In a robot joint, a hollow motor shaft turns at up to 1,300 rpm round a slower cable tube. This part sits in the shaft's open end and keeps the two concentric. The shaft's bore is 54 mm and its end face, 60 mm across, is the datum. A thin ball bearing, 35 x 44 x 5 mm, lies just inside that face and must not be squeezed out of round. Outside it, a magnet ring of 54 x 60 x 2 mm has to run true, with its inner face 2 mm beyond the datum, and nothing may stand proud of its outer face, where a sensor reads it. Loads are slight. Make 240 a year.

Everything here depends on roundness, so I turn the part from thick aluminium tube. It is a ring 11 mm long with a wall of about 5.

A press fit in the shaft would shrink the bore and pinch the bearing. The plug is therefore 53.97 mm in the 54 mm bore, 7 mm long, and is held by retaining compound. The part's own bore is 43.99 mm and grips the bearing's outer ring by about a hundredth.

A collar 60 mm across and 2 mm thick stops against the shaft's end. It sets how deep the hub goes and gives the magnet ring its seat at the right height. Beyond it, a 53.98 mm spigot centres the ring. The spigot is 2 mm long, as thick as the ring, so it ends flush and leaves the sensor's gap free.

The part in FreeCAD (millimetres):

```python
"""Encoder hub 32."""

import FreeCAD as App
import Part
from FreeCAD import Vector

long, overlap, turns, stack = 65.5, 0, 6.5, 25
in_d, journal = 54, 60
bearing, brake = (78, 10), (116, 92, 16)
tube_bearing = (35, 44, 5)

input_z = 1 - long
stack_z = input_z + overlap - 1 - turns - stack
wall_z = stack_z - turns - 5
back_z = wall_z - bearing[1] - 4
magnet_z = back_z - brake[2] - 4
shaft_z = magnet_z + 2


def broken(points):
    """An outline in which a third number chamfers that corner."""
    out = []
    for before, p, after in zip(points[-1:] + points, points, points[1:] + points[:1]):
        here = Vector(p[0], 0, p[1])
        if len(p) > 2:
            out += [here + (Vector(q[0], 0, q[1]) - here).normalize() * p[2] for q in (before, after)]
        else:
            out.append(here)
    return out


def turned(points):
    """Revolves a half section of (radius, z) about z."""
    outline = broken(points)
    section = Part.Face(Part.makePolygon(outline + outline[:1]))
    return Part.makeSolid(section.revolve(Vector(0, 0, 0), Vector(0, 0, 1), 360))


GRIP = 0.006


def make_encoder_hub():
    """Slips into the rotor shaft up to its collar, with retaining compound, so that its bore keeps its size. It holds the cable tube's bearing and centres the motor's magnet ring.
    Drawn where it sits in the joint: the shaft's end face lies at z = shaft_z, -140.5 for size 32, and the magnet ring beyond it, toward -z."""
    bore, r, top = tube_bearing[1] / 2 - GRIP, in_d / 2, shaft_z + tube_bearing[2] + 2
    return turned([
        (bore, magnet_z - 2, 0.3),
        (r - 0.01, magnet_z - 2, 0.3),
        (r - 0.01, magnet_z),
        (journal / 2, magnet_z),
        (journal / 2, shaft_z),
        (r - 0.015, shaft_z),
        (r - 0.015, top, 0.5),
        (bore, top),
    ])


result = make_encoder_hub()
Part.show(result)
```
